- Presses a pipe cutter's slide onto the pipe, draws it back, and serves as the fitter's lever for rocking the tool.
- Datum: the tip face, which bears on a hardened disc 15 mm across.
- Slide: room for a collar 22.5 mm wide, from 0 to 7.5 mm. Lugs from 7.5 to 12 mm, 15.6 apart, must catch it for pulling.
- Nut: 1"-8 UNC, 53 mm long. It moves between 12 and 232 mm from the tip.
- The collar end is hooked into the slide first, so the rest must pass through the nut from that side.
- Handle: fitted after that; bore 15 mm, 26 deep, with a 5 mm cross pin 14 mm from the bore's end.
- Loads: 8 kN thrust, 30 N m, and 300 N sideways at the handle, 530 mm beyond the nut.
- The fitter also grips the bar below the handle.
- Outdoors, gritty; 3,000 a year.

Bending rules this part. 300 N at 530 mm is 159 N m, and the 21.8 mm thread root sees 155 MPa. I turn the screw from C45 bar, with the tailstock and a travelling steady supporting its 631 mm, as a bar 25 times as long as it is thick bows away from the tool, and harden the tip by induction.

The tip carries a solid collar, 21 mm across and 7 long, with a 14 mm neck behind it. It slides sideways under the lugs with 0.5 mm of end play and needs no clip.

Since the handle end goes through the nut, everything above the thread must be slimmer than its core. The grip is 21.5 mm across before knurling, in six bands with 2 mm lands of 20.5 mm between them, so the raised knurl still passes.

A taper leads down to a 15.02 mm stem, a press fit in the handle's bore, and a 5 mm cross hole takes the pin. The thread has 138 turns and runs almost to the grip, further than the feed needs. Chamfers at both ends start it cleanly.

The part in CadQuery (millimetres):

```python
"""Feed screw."""

from math import radians, tan
import cadquery as cq

SCREW_D, PITCH, THREAD_DEPTH, ROOT_FLAT = 25.4, 3.175, 1.78, 0.8
TURNS, TURNS_A_LENGTH, LEAD_IN = 138, 6, 1.5
COLLAR_D, COLLAR_L = 21, 7
NECK_D, THREAD_FROM = 14, 15
THREAD_TO = THREAD_FROM + TURNS * PITCH
GRIP_D, LAND_D = 21.5, 20.5  # slim enough to pass the nut with its knurl raised, as the collar is hooked into the slide first
GRIP_FROM, BANDS, BAND_PITCH, BAND_GAP = 458, 6, 12.7, 2  # the bands are knurled
TAPER_FROM, TAPER_TO, STEM_D, SCREW_L = 558, 578, 15.02, 631
CROSS_PIN_D = 5
CROSS_PIN_AT = 617


def turned(outline):
    """A round piece from its (radius, z) outline."""
    return cq.Workplane("XZ").polyline(outline).close().revolve(360, (0, 0), (0, 1))


SCREW_TIP = [(COLLAR_D / 2 - 2.5, 0), (COLLAR_D / 2, 1), (COLLAR_D / 2, COLLAR_L), (NECK_D / 2, COLLAR_L), (NECK_D / 2, THREAD_FROM)]
LANDS = [(THREAD_TO, GRIP_FROM), *[(GRIP_FROM + band * BAND_PITCH - BAND_GAP, GRIP_FROM + band * BAND_PITCH) for band in range(1, BANDS + 1)]]
SCREW_TOP = [p for z0, z1 in LANDS for p in ((GRIP_D / 2, z0), (LAND_D / 2, z0), (LAND_D / 2, z1), (GRIP_D / 2, z1))][1:]
SCREW_TOP += [(GRIP_D / 2, TAPER_FROM), (STEM_D / 2, TAPER_TO), (STEM_D / 2, SCREW_L - 1), (STEM_D / 2 - 1, SCREW_L)]

root = SCREW_D / 2 - THREAD_DEPTH
mouth = ROOT_FLAT / 2 + (THREAD_DEPTH + 0.15) * tan(radians(30))
groove = (
    cq.Workplane("XZ")
    .polyline([(root, -ROOT_FLAT / 2), (SCREW_D / 2 + 0.15, -mouth), (SCREW_D / 2 + 0.15, mouth), (root, ROOT_FLAT / 2)])
    .close()
    .sweep(cq.Workplane(obj=cq.Wire.makeHelix(PITCH, PITCH, SCREW_D / 2)), isFrenet=True)
)
grooves = (
    cq.Workplane("XY")
    .pushPoints([(0, 0, turn * PITCH) for turn in range(-1, TURNS_A_LENGTH + 1)])
    .eachpoint(lambda place: groove.val().moved(place))
)
length = (
    cq.Workplane("XY")
    .cylinder(TURNS_A_LENGTH * PITCH, SCREW_D / 2, centered=(True, True, False))
    .cut(grooves)
)
top = turned([(0, THREAD_TO), *SCREW_TOP, (0, SCREW_L)]).cut(
    cq.Workplane("XZ", origin=(0, 0, CROSS_PIN_AT)).circle(CROSS_PIN_D / 2).extrude(STEM_D, both=True)
)
lengths = [length.translate((0, 0, THREAD_FROM + turn * PITCH)) for turn in range(0, TURNS, TURNS_A_LENGTH)]
chamfered = turned([(0, THREAD_FROM - 1), (SCREW_D / 2 - LEAD_IN - 1, THREAD_FROM - 1), (SCREW_D / 2 + 1, THREAD_FROM + LEAD_IN + 1),
                    (SCREW_D / 2 + 1, THREAD_TO - LEAD_IN - 1), (SCREW_D / 2 - LEAD_IN - 1, THREAD_TO + 1), (0, THREAD_TO + 1)])
for end in (0, -1):
    lengths[end] = lengths[end].intersect(chamfered)

tip = turned([(0, 0), *SCREW_TIP, (0, THREAD_FROM)])
result = top.union(cq.Workplane("XY").newObject([piece.val() for piece in [*lengths, tip]]), glue=True)
```
